Three spur gears run in grease on the outside of a robot's wrist and need a lid against dust and knocks. The wrist's flat face, on which it seals, is a 57 mm radius about the first gear's axis and a 36 mm radius about the last gear's, 93 mm ahead, joined by tangents. From the first axis forwards, the gears stand at 0, 54 and 93 mm, with tip diameters of 75, 39 and 45 mm. The outer two stand 19 mm above the face. The middle one is 19.8 mm high with its thrust washers, runs against the lid, and has a 10 mm pin 22 mm high. Eight M4 threads lie 51 mm from the first axis at ±35° and ±100° from the rearward line, and at 60 and 107 mm ahead, 36 and 26 mm aside. An M10 × 1 grease plug is needed. Make 400 a year.

The middle gear sets the depth: a 20 mm pocket leaves it 0.2 mm of end play, and the pocket's floor is its thrust face. With 4 mm of floor above, the lid is 24 mm thick and follows the wrist's outline.

Each gear gets a round pocket 4 mm wider than its tips. The three run into one another, so grease passes along the train, and solid metal stays at the edges for the screws and the sealing face. An 11 mm relief, 2.3 mm deep, clears the end of the pin.

Screw heads sit in counterbores 5 mm deep, 1 mm below the outside, where they cannot be knocked. The plug's thread enters from the rear edge, where the wall is 17.5 mm thick and a plug does not add to the wrist's width.

At 400 a year a die-casting tool would not pay. The lid is milled from 6061 plate in three set-ups, with a 2 mm chamfer round the outer edge.

CAD program (CadQuery, mm):

```python
"""Cheek cover. The origin is on the first gear's axis, in the sealing face; ahead is -X, and +Z points out of the wrist."""

import math
import cadquery as cq


def polar(r, angle):
    return r * math.cos(math.radians(angle)), r * math.sin(math.radians(angle))


def at_angles(d, angles):
    return [polar(d / 2, a) for a in angles]


CLEAR = {3: 3.4, 4: 4.5, 5: 5.5, 6: 6.6, 8: 9, 10: 11, 12: 13.5, 20: 22}
COUNTERBORE = {4: 8, 5: 10, 6: 11, 8: 15, 10: 18, 12: 20, 20: 40}
PLUG_M, PLUG_L, PLUG_PITCH = 10, 8, 1  # DIN 906
CROSS_Y, IDLER_Y = -93, -54
FIRST_GEAR_RIM, LAST_GEAR_RIM, IDLER_RIM = 75, 45, 39
CHEEK_R, CHEEK_END_R, COVER_T, COVER_POCKET = 57, 36, 24, 20
COVER_BOLTS = at_angles(102, (-100, -35, 35, 100)) + [(-60, 36), (-60, -36), (CROSS_Y - 14, 26), (CROSS_Y - 14, -26)]
COVER_BOLT_M, COVER_BOLT_GRIP = 4, 19
IDLER_PIN_D = 10
PIN_ROOM_DEPTH = 2.3
COVER_EDGE = 2
GEAR_ROOM = 2
COVER_PORT_DEPTH = 19


def cheek_outline(plane):
    slope = math.degrees(math.acos((CHEEK_R - CHEEK_END_R) / CROSS_Y))
    (x0, y0), (x1, y1) = polar(CHEEK_R, slope), polar(CHEEK_END_R, slope)
    return (
        cq.Workplane(plane)
        .moveTo(x0, -y0)
        .threePointArc((CHEEK_R, 0), (x0, y0))
        .lineTo(CROSS_Y + x1, y1)
        .threePointArc((CROSS_Y - CHEEK_END_R, 0), (CROSS_Y + x1, -y1))
        .close()
    )


GEAR_ROOMS = [(y, rim + 2 * GEAR_ROOM) for y, rim in ((0, FIRST_GEAR_RIM), (IDLER_Y, IDLER_RIM), (CROSS_Y, LAST_GEAR_RIM))]

cover = cheek_outline("XY").extrude(COVER_T).faces(">Z").edges().chamfer(COVER_EDGE)

for x, d in GEAR_ROOMS:
    cover = cover.cut(cq.Workplane("XY").moveTo(x, 0).circle(d / 2).extrude(COVER_POCKET))

bolt_holes = cq.Workplane("XY").pushPoints(COVER_BOLTS).circle(CLEAR[COVER_BOLT_M] / 2).extrude(COVER_BOLT_GRIP)
counterbores = (
    cq.Workplane("XY")
    .workplane(offset=COVER_BOLT_GRIP)
    .pushPoints(COVER_BOLTS)
    .circle(COUNTERBORE[COVER_BOLT_M] / 2)
    .extrude(COVER_T)
)
cover = cover.cut(bolt_holes).cut(counterbores)

pin_room = cq.Workplane("XY", origin=(IDLER_Y, 0, COVER_POCKET)).circle(CLEAR[IDLER_PIN_D] / 2).extrude(PIN_ROOM_DEPTH)
cover = cover.cut(pin_room)

port_at = (CHEEK_R, 0, COVER_POCKET / 2 + 1)
plug_thread = cq.Workplane("YZ", origin=port_at).circle(PLUG_M / 2).extrude(-PLUG_L - 3)
grease_hole = cq.Workplane("YZ", origin=port_at).circle((PLUG_M - PLUG_PITCH) / 2).extrude(-COVER_PORT_DEPTH)
cover = cover.cut(plug_thread).cut(grease_hole)

result = cover
```
